If a flow cell cracks or a fitting weeps, the liquid must run forward into a drip pan and never back into the electronics. You design the channel that does this.

Datum: x from the cell's centreline, y back from the front of the instrument, z above the bench. An optical housing has its flat underside at z 38, from y 77 back. A 6 mm drain opens there at x 0, y 89. In front of it hangs the cell's plate, 55 wide, from y 67 to 77, lower edge also at z 38; fittings drip off it. Two M3 threads in the housing are free for you at x ±12, y 126.

A steel wall at y 75 has an opening from x -30 to 40 and from z 22 up. The pan lies in front of it, open from y 45 to 73, with its rim at z 17. Behind the wall you have x ±29, down to z 22, as far as y 133.

Liquids are water, methanol, ethanol and acetonitrile, a few mL at most. 1,500 a year.

The only load is a few grams of liquid, so shape and solvent resistance decide. PBT with 30% glass stands all four liquids and is stiff enough to hang from one end. It is injection moulded at 2 mm.

The trough is as wide as the plate, 55 mm, and reaches from y 62 to y 96, so it lies under both the plate and the drain. Its floor is a flat V that rises 6 mm to each side, which gathers drops in the middle, and it falls 3° to the front. The lowest point inside is at z 29.5, at the front, and the side edges stay under z 38. The rear end is closed by a 2 mm wall; the front is open.

Liquid likes to creep back along an underside. A small nose under the front edge, 2.5 mm across and reaching down to z 25, makes it drip at y 64, well inside the pan.

A tongue 34 mm wide runs back under the housing to the two screws, through 3.4 mm holes.

The part in build123d (millimetres):

```python
"""Gutter. Leads what drips from the cell's room and from its plate through the front wall into the pan.

Here x counts from the middle of the instrument, so the cell's centreline lies at x -28; y and z are the brief's."""

from build123d import *

DRAFT = 1
GUTTER_Y, GUTTER_Z, GUTTER_VEE, GUTTER_T, FALL = (62, 96), 29.5, 6, 2, 3
M3_CLEAR = 3.4
CELL_X = -28
BODY_Z = (38, 117)
GUTTER_SCREWS = ((CELL_X - 12, 126), (CELL_X + 12, 126))
PLATE_W = 55


def about(middle, size):
    return middle - size / 2, middle + size / 2


CUT = Mode.SUBTRACT


def level(z):
    return Plane.XY.offset(z)


def front(y):
    """Sketch plane in x and z; depths count toward the viewer."""
    return Plane.XZ.offset(-y)


def outline(points, r=0):
    with BuildSketch() as sketch:
        Polygon(*points, align=None)
        if r:
            fillet(sketch.vertices(), r)
    return sketch.sketch


def rect(u, v, r=0):
    (u0, u1), (v0, v1) = sorted(u), sorted(v)
    return outline([(u0, v0), (u1, v0), (u1, v1), (u0, v1)], r)


def discs(d, *points):
    with BuildSketch() as sketch:
        with Locations(*(points or [(0, 0)])):
            Circle(d / 2)
    return sketch.sketch


def prism(sketch, plane, depth, draft=0):
    """A sketch extruded from a plane, narrowing by the draft."""
    with BuildPart() as solid:
        extrude(sketch, abs(depth), dir=(0, 0, 1), taper=draft)
        if depth < 0:
            mirror(about=Plane.XY, mode=Mode.REPLACE)
    return plane.location * solid.part


def gutter_form(inset):
    """The gutter's outside, or with its wall as the inset, its hollow."""
    vee = outline([(0, 0), (PLATE_W, 2 * GUTTER_VEE), (-PLATE_W, 2 * GUTTER_VEE)])
    lip = Pos(CELL_X, GUTTER_Y[0], GUTTER_Z - GUTTER_T + inset) * Rot(FALL, 0, 0)
    with BuildPart() as form:
        add(prism(rect(about(CELL_X, PLATE_W + 2 * inset), [y - inset for y in GUTTER_Y]), level(BODY_Z[0]), -2 * GUTTER_VEE, DRAFT))
        add(lip * prism(vee, front(-5), -PLATE_W), mode=Mode.INTERSECT)
    return form.part


under = level(BODY_Z[0])
with BuildPart() as gutter:
    add(gutter_form(0))
    add(prism(discs(2.5, (CELL_X, GUTTER_Y[0] + 2)), level(GUTTER_Z), -4.5, 3))  # drip nose
    add(prism(rect(about(CELL_X, 34), (GUTTER_Y[1] - 5, GUTTER_SCREWS[0][1] + 5), 3), under, -GUTTER_T, DRAFT))
    add(prism(discs(M3_CLEAR, *GUTTER_SCREWS), under, -GUTTER_T), mode=CUT)
    add(gutter_form(GUTTER_T), mode=CUT)

result = gutter.part
```
